This is the rear half of one side of a dredging boom. The boom hinges at its heel and swings from 13° above level to 42° below.

The heel axis is the datum, forward and up positive. A turned boss of 295 mm outside diameter sits there. A fixed lintel lies 590 mm above it. Cross plates with their tops at +460 join the two sides from −40 to 640 and from 2,780 to 3,745 mm. The frame that takes the lifting cylinders stands at 3,480 mm. The front half butts on at 3,900 mm, from −909 to +460. At (1,190, −190) a 90 mm pin holds an accumulator; its 170 mm keeper disc has four M16 screws on a 132 mm circle.

With the nozzle caught and the cylinders at full pressure, the heel of each side takes 2.1 MN along the boom and 0.3 MN across it. Two a year, for abrasive sea water.

The heel has to turn under the lintel, so I round the end with a 460 mm radius about the pin. It keeps 130 mm of clearance at every angle and runs straight into the top edge. Below, the plate deepens quickly to about 1,000 mm under the axis and meets the front half's depth at the seam.

It is one piece of 70 mm S355, flame-cut. A rounded window takes about half a tonne out of the middle, where the plate does least. It starts at 1,290 mm, just clear of the keeper disc. The strip above it is narrowest from 1,420 to 2,050 mm, at 270 mm, with about 480 left below at 2,050. There the upper strip takes 2.04 MN, which is roughly 108 MPa direct. Even if half the shear bent it over half the window's length of 1,730 mm, that would add at most 153, so 261 in all against a yield of 325.

The seam edge has a double-V bevel for a full-penetration weld. The accumulator's hole is reamed in line and its four screw holes are tapped. The heel hole has 0.4 mm of play, to set the boss true.

The part in CadQuery (millimetres):

```python
"""Boom root side."""

import math
import cadquery as cq

GAP = 0.2  # fit-up for welding; a cut hole is dressed to the measured tube or boss that it takes
BEVEL, ROOT_FACE = 30, 4  # plates are spliced by a double-V weld of full penetration, ground flush
EDGE_BREAK = 0.5  # ground onto the cut edges that stand free, before blasting
LARGE_BOSS = 295
SMALL_PIN, SMALL_CIRCLE = 90, 132
HULL_REAR = 9650
BOOM_T = 70
BOOM_TOP = 460
BOOM_SEAM = 3900
BOOM_KEEL = ((1300, -1000), (7700, -775))
BOOM_WINDOWS = ([(1420, -330, 130), (2480, -380, 140), (2900, -230, 120), (2050, 50, 140), (1420, 60, 130)],
                [(4690, -600), (6230, -490), (6240, 145), (4700, 145)], [(6590, -470), (7230, -530), (7420, -350), (6610, 120)])
ACCUMULATOR_AT = (1190, -190)


def between(a, b, x):
    """The height at x of the line through a and b."""
    return a[1] + (b[1] - a[1]) * (x - a[0]) / (b[0] - a[0])


def tangents(circles):
    """For circles (x, y, r) taken anticlockwise: the direction of the outward normal of each tangent to the next."""
    return [math.atan2(b[1] - a[1], b[0] - a[0]) - math.acos((a[2] - b[2]) / math.dist(a[:2], b[:2])) for a, b in zip(circles, circles[1:] + circles[:1])]


def rim(circle, turn):
    return circle[0] + circle[2] * math.cos(turn), circle[1] + circle[2] * math.sin(turn)


def wrap(circles):
    """The outline that runs anticlockwise round corners (x, y) and circles (x, y, r)."""
    circles = [(*c, 0)[:3] for c in circles]
    turns = tangents(circles)
    sketch = cq.Workplane("XY").moveTo(*rim(circles[0], turns[-1]))
    for k, circle in enumerate(circles):
        if k:
            sketch = sketch.lineTo(*rim(circle, turns[k - 1]))
        if circle[2]:
            half = turns[k - 1] + (turns[k] - turns[k - 1]) % math.tau / 2
            sketch = sketch.threePointArc(rim(circle, half), rim(circle, turns[k]))
    return sketch.close()


def boom_keel(s):
    return between(*BOOM_KEEL, s)


shape = wrap([(0, 0, BOOM_TOP), (BOOM_KEEL[0][0], BOOM_KEEL[0][1] + 150, 150), (BOOM_SEAM, boom_keel(BOOM_SEAM)), (BOOM_SEAM, BOOM_TOP)])

# outline and window, with their edges broken
plate = (
    shape.extrude(BOOM_T)
    .cut(wrap(BOOM_WINDOWS[0]).extrude(BOOM_T))
    .faces("|Z").edges().chamfer(EDGE_BREAK)
)

# the cut hole for a boss, then the reamed hole and the tapped holes for a small pin
plate = (
    plate.faces(">Z").workplane(origin=(0, 0, 0))
    .hole(LARGE_BOSS + 2 * GAP)
    .faces(">Z").workplane(origin=(*ACCUMULATOR_AT, 0))
    .hole(SMALL_PIN)
    .polarArray(SMALL_CIRCLE / 2, 45, 360, 4)
    .hole(16)
)

# the edge that is bevelled for a butt weld
deep = (BOOM_T - ROOT_FACE) / 2
wide = deep * math.tan(math.radians(BEVEL))
splice = (
    cq.Workplane("XZ", origin=(BOOM_SEAM, 0, 0))
    .polyline([(-wide, 0), (wide, 0), (0, deep)]).close()
    .polyline([(-wide, BOOM_T), (wide, BOOM_T), (0, BOOM_T - deep)]).close()
    .extrude(HULL_REAR, both=True)
)

result = plate.cut(splice)
```
